Hold a cart's battery down in its tray, so that it stays put over humps and when the tray is tipped in handling.

The reference is the underside of the tray, at the pack's middle.

- Pack: 165 mm wide, 240 mm long and 6.6 kg; its top is at 131.5 mm.
- A solid rubber pad 145 mm wide, 36 mm long and 2 mm thick lies on the pack and should be squeezed by about a fifth. Pack heights vary, so the squeeze must be adjustable.
- Tray sides: 175 mm apart outside, with an M4 thread in each at 43 mm height.
- Drawer slides cover the tray's sides up to 29.5 mm.
- The pack's own carrying strap starts 25 mm behind the middle.
- Everything must pass an opening 200 mm wide and 160 mm high.
- Load: the pack's weight, 65 N upward.

Dry indoor use, 200 carts a year.

The pad should shrink from 2 to 1.6 mm, so the strap's underside belongs at 131.5 + 1.6 = 133.1 mm. I bend a 40 mm wide strip of 1.5 mm DC01 into a bow, 175 mm wide inside, that slips over the tray's sides.

The legs end at 33 mm, 3.5 mm above the slides. At the screws they have upright slots, 8.5 × 4.5 mm. The fitter presses the bow down until the pad grips, then tightens; 2 mm each way covers packs that are taller or lower.

The width leaves 5 mm to the carrying strap. With the tray upside down, the pad spreads 65 N over 145 mm of the top: 65 × (176/4 − 145/8) = 1.7 N m on 15 mm³, about 112 MPa.

The pad's squeeze is too much for the strap as drawn. Solid rubber with a modulus of about 2 MPa takes 0.2 × 2 × 145 × 36 = 2,100 N to shrink by a fifth, and the strap bends for good at about 160 N, even if its steel yields only at 280 MPa. Before it is made, the pad must be replaced by two pieces of soft sponge rubber, 20 mm wide, 36 mm long and 2 mm thick, where the pad's left and right ends are now. In a grade that takes 0.05 MPa at a fifth, they press with 36 N each, 72 N in all, which is more than the pack's weight. That puts 36 × 26 = 0.94 N m on the strap, about 62 MPa. The strap then springs by up to 0.7 mm at the pads, which leaves 1.3 mm of the slots for lower packs. The sponge's squeeze is to be tested.

Two bends and a laser-cut blank are all it takes. Zinc plating protects it, and it goes through the opening at 178 mm wide.

The part in CadQuery (millimetres):

```python
"""Battery strap. Holds the pack down through a rubber pad; z = 0 is the tray's underside"""

import cadquery as cq

PANEL = 1.5
BATTERY = (165, 240, 130)
TRAY_W = 175
STRAP_W, STRAP_PAD, STRAP_SCREW_Z = 40, 2, 43
STRAP_H = 2 * PANEL + BATTERY[2] + 0.8 * STRAP_PAD  # slots in the strap's legs set the pad's squeeze
CLEAR = {3: 3.4, 4: 4.5, 5: 5.5, 6: 6.6, 8: 9, 10: 10.5}


def bent_block(width, top, r):
    """A block from the strap's feet up to top, its two upper edges rounded to radius r."""
    return (
        cq.Workplane("XY", origin=(0, 0, foot))
        .box(width, STRAP_W, top - foot, centered=(True, True, False))
        .edges("|Y and >Z")
        .fillet(r)
    )


x, top, foot = TRAY_W / 2 + PANEL, STRAP_H, STRAP_SCREW_Z - 10
slots = (
    cq.Workplane("YZ")
    .center(0, STRAP_SCREW_Z)
    .slot2D(CLEAR[4] + 4, CLEAR[4], 90)
    .extrude(TRAY_W, both=True)
)

result = (
    bent_block(2 * x, top, 2 * PANEL)
    .cut(bent_block(TRAY_W, top - PANEL, PANEL))
    .cut(slots)
)
```
